The last stage of a telescopic phone holder draws the upper jaw out by 34.5 mm. Take y = 0 at the stop faces of the stage round it, outward positive, and z = 0 on that stage's floor, which ends at y = 3.7. Its walls are 13.8 mm apart. Its tabs run from y = -13.4 to 1.5, leave 11.4 mm between them and start 1.25 mm up; the stops on them reach from 2.45 to 3.85 mm. Two extension springs, 4 mm across, lie side by side at x = ±2.15, z = 2.15, reach y = -0.4 when shut and pull inward with about 5 N each at full reach. Their rear hooks go round a 1.5 mm pin, which lies across behind this stage with its front at y = -39.95 when shut. The springs should be covered. The phone's back slides at z = 5.5. The jaw has a pocket 10.6 mm wide, from y = 1.8 to 3.8 and z = 5.55 to 15.9, and the phone may push on it 10.6 mm above its back. 60,000 holders are built a year.

The springs need a cover and the jaw needs a slide, so the slide becomes the cover: an upside-down channel over both springs, moulded in ABS.

It is 11.1 mm wide, with walls of 1.2 mm and a roof of 1.1 mm that stays 0.15 mm below the phone. Flanges 13.5 mm wide run under the neighbour's tabs. Near the rear, a lug on each wall passes over the tab and meets the stop after 34.5 mm. A notch in the flange below each lug lets the core form it without a slide.

Two posts of 2.2 mm hang from the roof near the front and take the springs' hooks. The channel is open below, so the springs are hooked on before the tongue goes in. Left open, it misses the cover once the tongue is out: at full reach 30 mm of the springs lie bare from below, and only friction keeps their hooks on the plain posts. So the underside has a step 11.1 mm wide and 0.1 mm deep along its whole length. A strip of polyester film, 10.8 mm wide and 0.05 mm thick, is glued into it by its edges once the springs are hooked on. With 0.03 mm of adhesive it stays within the step, clear of the neighbour's floor. That leaves 4.1 mm of height for the 4 mm springs, and shuts the front hooks in. The rear end stays open, and the rear hooks are drawn out there to the pin. Behind the tongue, only the phone covers the springs from above.

At the front a tenon, 10.5 x 1.9 mm, stands 10.3 mm up into the jaw and is glued there. Ten newtons at the jaw's mouth bend it to about 18 MPa, even without the jaw's help.

The part in CadQuery (millimetres):

```python
"""Clamp tongue. It roofs the springs, which hook on two posts, and ends in a tenon for the upper jaw.
The brief's y = 0 lies at y = 19.4 here, and its z = 0 at z = 20.6."""

from math import radians, tan
import cadquery as cq

WALL = 1.2  # the jaw's wall on the outer side of its pocket
THIN = 1.0  # the jaw's wall between its pocket and the phone
CHANNEL = dict(half=12.8, z=18.3)
JAW_Y = (14.3, 24.4)
STAGE = {"base": dict(half=12.6, wall=(9.7, 11.1), rear=-22.6, travel=20), "slide": dict(half=9.55, wall=(6.9, 8.35), rear=-22.6, travel=36), "tongue": dict(half=6.75, wall=(4.35, 5.55), rear=-20.4, travel=34.5)}
STAGE_FRONT, STAGE_FLOOR, STAGE_PLAY = 23.1, 1.1, 0.15
STAGE_TAB_Y = (6, 20.9)
TAB = 1.2
LUG = dict(long=1.5, z=STAGE_FLOOR + TAB + 2 * STAGE_PLAY)  # it passes over the tab, to a stop on the tab's front end
STAGE_STOP_Y = STAGE_TAB_Y[1] - LUG["long"]
PHONE_Z = CHANNEL["z"] + 7.8
JAW = dict(seats=(4.6, 20.1), root=7.6, mouth=10.6, slope=2, lip=1.35)  # each jaw's slope wedges the phone down
CLAMP_PIN = dict(d=1.5, length=22, y=-21.3)  # the springs' rear hooks go round it
CLAMP_SPRING = dict(wire=0.4, outer=4, coils=78, free=37.5, y0=CLAMP_PIN["y"] + CLAMP_PIN["d"] / 2, y1=19, post=2.2)
SPRING_X = (2.15, -2.15)
FILM_STEP = 0.1  # in the underside, for a glued polyester film of 0.05 that covers the springs and shuts their front hooks in
DRAFT = 0.6


def box(x0, x1, y0, y1, z0, z1, draft=0):
    """A block between limits; with draft it narrows toward the top."""
    return (
        cq.Workplane("XY", origin=((x0 + x1) / 2, (y0 + y1) / 2, z0))
        .rect(x1 - x0, y1 - y0)
        .extrude(z1 - z0, taper=draft)
    )


def stage_z(name):
    """The underside of a stage."""
    return CHANNEL["z"] + 0.05 + list(STAGE).index(name) * (STAGE_FLOOR + 0.05)


JAW_TOP = PHONE_Z + JAW["mouth"] + JAW["lip"]

stage, z, spring, top = STAGE["tongue"], stage_z("tongue"), CLAMP_SPRING, PHONE_Z - STAGE_PLAY
half, (inner, wall), rear = stage["half"], stage["wall"], stage["rear"]

# Lugs on the walls, which meet the stops at the end of the travel, and the notches in the flanges through which the mould forms their undersides
front, lug_z = STAGE_STOP_Y - stage["travel"], z + LUG["z"]
lug = box(wall - 0.3, half, front - LUG["long"], front, lug_z, lug_z + TAB)
notch = box(wall - 0.05, half + 0.05, front - LUG["long"], front, lug_z - 4, lug_z)

# Flanges, walls and roof
room = box(-inner, inner, rear - 1, STAGE_FRONT - STAGE_FLOOR, z - 0.1, top - STAGE_FLOOR, DRAFT)
film = box(-wall, wall, rear - 1, STAGE_FRONT + 1, z - 1, z + FILM_STEP)
result = (
    box(-half, half, rear, STAGE_FRONT + 0.07, z, z + STAGE_FLOOR)
    .union(box(-wall, wall, rear, STAGE_FRONT + 0.07, z + STAGE_FLOOR, top, DRAFT))
    .union(lug)
    .union(lug.mirror("YZ"))
    .cut(room)
    .cut(notch)
    .cut(notch.mirror("YZ"))
    .cut(film)
)

# Spring posts, which narrow downward from the roof
post_r = (spring["post"] + 0.05) / 2
post_length = top - 0.5 - (z + FILM_STEP)
for x in SPRING_X:
    post = cq.Solid.makeCone(
        post_r,
        post_r - post_length * tan(radians(DRAFT)),
        post_length,
        cq.Vector(x, spring["y1"] + spring["post"] / 2, top - 0.5),
        cq.Vector(0, 0, -1),
    )
    result = result.union(cq.Workplane(obj=post))

# Tenon, with a play of 0.07 in the jaw's pocket
tenon = box(
    -5.3 + 0.07,
    5.3 - 0.07,
    JAW["seats"][1] + THIN + 0.1 + 0.07,
    JAW_Y[1] - WALL - 0.07,
    top,
    JAW_TOP - JAW["lip"] - 0.4,
    DRAFT,
)
result = result.union(tenon)
```
